This is the rear end of a linear actuator for care beds, pinned to the bed's frame.

- **Datum:** the front face, on the actuator's axis; distances run rearward.
- **In front:** the outer ring of a ball bearing, 40 mm outside and 34 mm inside, pushes on the front face with 6000 N.
- **Around:** a 40 mm bore as far as 10.5 mm. There a 3 mm steel plate holds the part in against 4000 N of pull. The plate's opening is 28.3 mm square, its corners on a 32.3 mm circle. The part must not turn in it, but must fit two ways, 90° apart.
- **Turning inside, not to be touched:** a washer 20 mm across to 2 mm, a nut 18.5 mm across corners to 13.4 mm, and a 10 mm screw end to 15 mm.
- **Frame:** a 10 mm pin crosses the axis at 34 mm, through a flat lug 10 mm thick with a 12 mm end radius.
- **Room:** 20 mm beyond the pin centre; 30 mm along the pin.
- **Yearly:** 50,000, used indoors.

A round foot, a square neck, a hollow and a fork in one piece suit zinc die casting at 50,000 a year. Only the pin hole is reamed, to 10.1 mm.

The foot is 39.6 mm across and meets the bearing on a ring from 34 mm out: 6000 N / 324 mm² = 19 MPa. The 28 mm square neck has 0.3 mm of play in the plate, and its four-fold shape gives the two positions.

The hollow narrows in steps round washer, nut and screw end, and stops at 16 mm, 1 mm past the screw. Above the neck the wall is 2.3 mm, which sees 6000 / 164 = 37 MPa. The slot starts at 19.5 mm, so 3.5 mm of metal closes the hollow. It is 10.6 mm wide at the root and opens outward as draft, to 10.69 mm at 22 mm, where the frame's lug ends. A lug 0.3 mm over its thickness with 0.1 mm of paint a side measures 10.5 mm, and goes in with 0.19 mm to spare. A slot 10 mm wide at the root would measure 10.09 mm there, 0.41 mm too tight. The fork's edges are cut back to 10.9 mm from the axis, which leaves lands at least 0.7 mm wide beside the slot; at 11.1 mm they would thin to 0.4 mm.

The lugs are pocketed between ribs to save zinc, but keep full bosses at the pin. There the pressure is 6000 / (10 × 14.9) = 40 MPa.

The part in build123d (millimetres):

```python
"""Clevis. z runs rearward from the front face, and the pin lies along x.

REAR_PIN, REAR and CLEVIS_X are counted from a point 21 mm in front of that face.
"""

from build123d import *

PIN_HOLE = 10.1  # takes a 10 mm clevis pin, ISO 2341
REAR_PIN = 55
DRAFT = 1
REAR = 31.5
PLATE_T = 3
CLEVIS_X, CLEVIS_D, CLEVIS_END, CLEVIS_W, LUG_HALF, BOSS_D, SLOT = 21, 25, 14.5, 26, 10.9, 14.5, 10.6  # takes a painted 10 mm lug
RIM_D, RIM_H = 12.5, 0.4
FOOT_D = 39.6
GATE_FLAT = 19.7
NECK = 28
NECK_D = 32
SLOT_ROOT = 19.5
SUB, BOTH = Mode.SUBTRACT, Mode.INTERSECT


def spun(*steps, at=Location(), mode=Mode.ADD):
    """Revolves (height, diameter) steps about the z axis of a place."""
    with BuildSketch(Plane(at * Plane.XZ.location)) as half:
        Polygon((0, steps[0][0]), *[(d / 2, z) for z, d in steps], (0, steps[-1][0]), align=None)
    revolve(half.sketch, Axis.Z.located(at), mode=mode)


def span(x0, x1, y0, y1, mode=Mode.ADD):
    Polygon((x0, y0), (x1, y0), (x1, y1), (x0, y1), align=None, mode=mode)


def disc(x, y, d, mode=Mode.ADD):
    with Locations((x, y)):
        Circle(d / 2, mode=mode)


def cross_hole(d, z):
    with Locations(Location((0, 0, z), (0, 90, 0))):
        Hole(d / 2)


def neck_outline(grow=0.0):
    """Square, so that the clevis fits in two positions"""
    with BuildSketch() as outline:
        Rectangle(NECK + grow, NECK + grow)
        Circle((NECK_D + grow) / 2, mode=BOTH)
        fillet(outline.vertices(), 2)
    return outline.sketch


def clevis_pockets():
    """Pockets between the ribs of one lug."""
    eye = REAR_PIN - CLEVIS_X
    with BuildPart() as pockets:
        with BuildSketch(Plane.YZ.offset(CLEVIS_W / 2)) as outline:
            span(-9.3, 9.3, SLOT_ROOT + 1.5, eye)
            disc(0, eye, 2 * CLEVIS_END - 4)
            span(-9.3, 9.3, 0, 2 * eye, BOTH)
            disc(0, eye, BOSS_D + 1.5, SUB)
            with Locations((-4.5, eye), (4.5, eye)):
                Rectangle(2, 2 * eye, mode=SUB)
            span(-NECK, NECK, eye - 1.8, eye + 1.8, SUB)
            fillet(outline.vertices(), 0.5)
        extrude(amount=SLOT / 2 + 2.5 - CLEVIS_W / 2, taper=2)
    return pockets.part


def clevis_slot():
    tip = REAR_PIN - CLEVIS_X + CLEVIS_END + 2
    with BuildPart() as slot:
        with BuildSketch(Plane.XZ) as outline:
            Polygon((-SLOT / 2, SLOT_ROOT), (SLOT / 2, SLOT_ROOT), (SLOT / 2 + 0.55, tip), (-SLOT / 2 - 0.55, tip), align=None)
            fillet(outline.vertices().group_by(Axis.Y)[0], 1.5)
        extrude(amount=NECK, both=True)
    return slot.part


def clevis_hollow():
    """Room for the lock nut"""
    with BuildPart() as hollow:
        spun((0, 34), (3, 33.6), (5.7, 28), (5.7, 23), (6.7, 21), (15, 20.4), (16, 18.4))
    return hollow.part


hole = PIN_HOLE

eye, foot = REAR_PIN - CLEVIS_X, REAR - CLEVIS_X
tip = eye + CLEVIS_END
with BuildPart() as clevis:
    spun((foot, CLEVIS_D), (tip + 1, CLEVIS_D))
    with BuildSketch(Plane.YZ):
        span(-CLEVIS_END, CLEVIS_END, 0, eye)
        disc(0, eye, 2 * CLEVIS_END)
        for y in (-LUG_HALF - 5, LUG_HALF):  # lands along the lugs' edges
            span(y, y + 5, SLOT_ROOT + 1.5, tip, SUB)
    extrude(amount=CLEVIS_W / 2, both=True, taper=2, mode=BOTH)
    for d, half in ((BOSS_D, CLEVIS_W / 2 - RIM_H), (RIM_D, CLEVIS_W / 2)):  # boss, and the raised rim of the hole
        with BuildSketch(Plane.YZ):
            disc(0, eye, d + 0.5)
        extrude(amount=half, both=True, taper=DRAFT)
    with PolarLocations(0, 2):
        add(clevis_pockets(), mode=SUB)
    add(clevis_slot(), mode=SUB)
    spun((0, FOOT_D), (foot, FOOT_D - 0.4))  # the foot bears on the rear bearing's outer ring
    with BuildPart():
        extrude(Pos(0, 0, foot) * neck_outline(), PLATE_T + 1, taper=DRAFT)
        spun((foot, FOOT_D), (foot + PLATE_T - 0.3, FOOT_D), (foot + PLATE_T + 0.5, CLEVIS_D - 1), mode=BOTH)
    add(clevis_hollow(), mode=SUB)
    split(bisect_by=Plane.XZ.offset(GATE_FLAT), keep=Keep.BOTTOM)  # flat for the gate
    if hole:
        cross_hole(hole, eye)

result = clevis.part
```
